Until a servo motor is installed, its ground shaft end must be kept from knocks, rust and fingerprints. The shaft end is 19 mm across and 40 mm long, with a 1 mm chamfer, and starts in the motor's mounting plane. Round it lies a recess 60 mm across whose rim stands 3 mm ahead of that plane; the cover should shield the gap round the shaft too, which reaches 25.5 mm across, without standing out of the recess at its foot. It is pushed on and pulled off by hand, must not fall off in transport, and is then thrown away or kept. We need 8,000 a year.

A throwaway part that must grip without scratching suits soft LDPE, moulded in a plain two-plate tool.

The bore does the holding. It starts at 19.3 mm, so the cap slips on easily, and its 0.5° draft narrows it to 18.65 mm at the shaft's end. The last 20 mm are tight, by up to 0.35 mm, and stretch over the shaft. The draft that frees the part from the mould thus also makes the grip.

The sleeve is 45 mm long with a 1.4 mm end wall, which leaves 4.4 mm of free space ahead of the shaft to take a knock. A hollow ridge along one side lets air out as the cap goes on and gives fingers a hold. It is open at the foot and lets damp air in too, so the cap alone would not keep the shaft end from rust. The steel therefore gets a thin film of rust-preventive oil before the cap goes on, wiped on rather than sprayed, to keep it out of the gap round the shaft. Oil makes the cap slip more easily, so the grip must be tried with the oil on. Whoever installs the motor wipes the film off first, as a hub clamped on an oily shaft can slip.

At the foot, a 35 mm collar covers the gap round the shaft. It is 2.2 mm thick; with the cap 0.8 mm off the mounting plane, it ends level with the recess's rim.

The model, in CadQuery:

```python
"""Shaft cap. Z = 0 is its foot, 0.8 ahead of the motor's mounting plane; Z points to the shaft's free end."""

import math
import cadquery as cq

LEAD_IN = 0.5
PLASTIC_R = 0.3
SHAFT_D = 19
SHAFT_L = 40
CAP_D, CAP_Z, CAP_L, CAP_WALL, CAP_GRIP = 22.4, 0.8, 45, 1.4, 0.35
CAP_COLLAR_D, CAP_COLLAR_T, CAP_DRAFT = 35, 2.2, 0.5
RIDGE_W = 8.8
RIDGE_H = 14.2


def slope(angle):
    return math.tan(math.radians(angle))


def cap_sleeve(inset, length):
    """The cap's sleeve with its ridge, drawn in all round by inset."""
    outline = (
        cq.Sketch()
        .circle(CAP_D / 2 - inset)
        .push([((RIDGE_H - inset) / 2, 0)])
        .rect(RIDGE_H - inset, RIDGE_W - 2 * inset)
        .reset()
        .clean()
        .vertices(">X")
        .fillet(1.4 - inset / 3)
        .reset()
    )
    return (
        cq.Workplane("XY")
        .placeSketch(outline)
        .extrude(length, taper=CAP_DRAFT)
        .faces(">Z")
        .edges()
        .fillet(0.4)
    )


# The bore narrows until it grips the shaft's end, which is oiled first, as the ridge lets damp air in
mouth = SHAFT_D - CAP_GRIP + 2 * (SHAFT_L - 2 * LEAD_IN - CAP_Z) * slope(CAP_DRAFT)
collar = cq.Workplane("XY").circle(CAP_COLLAR_D / 2).extrude(CAP_COLLAR_T, taper=CAP_DRAFT)
cap = (
    cap_sleeve(0, CAP_L)
    .union(collar)
    .faces("|Z")
    .faces(">Z[1]")
    .edges()
    .filter(lambda e: e.BoundingBox().xmax < RIDGE_H + 1)
    .fillet(PLASTIC_R)
    .cut(cap_sleeve((CAP_D - mouth) / 2, CAP_L - CAP_WALL))
)

result = cap
```
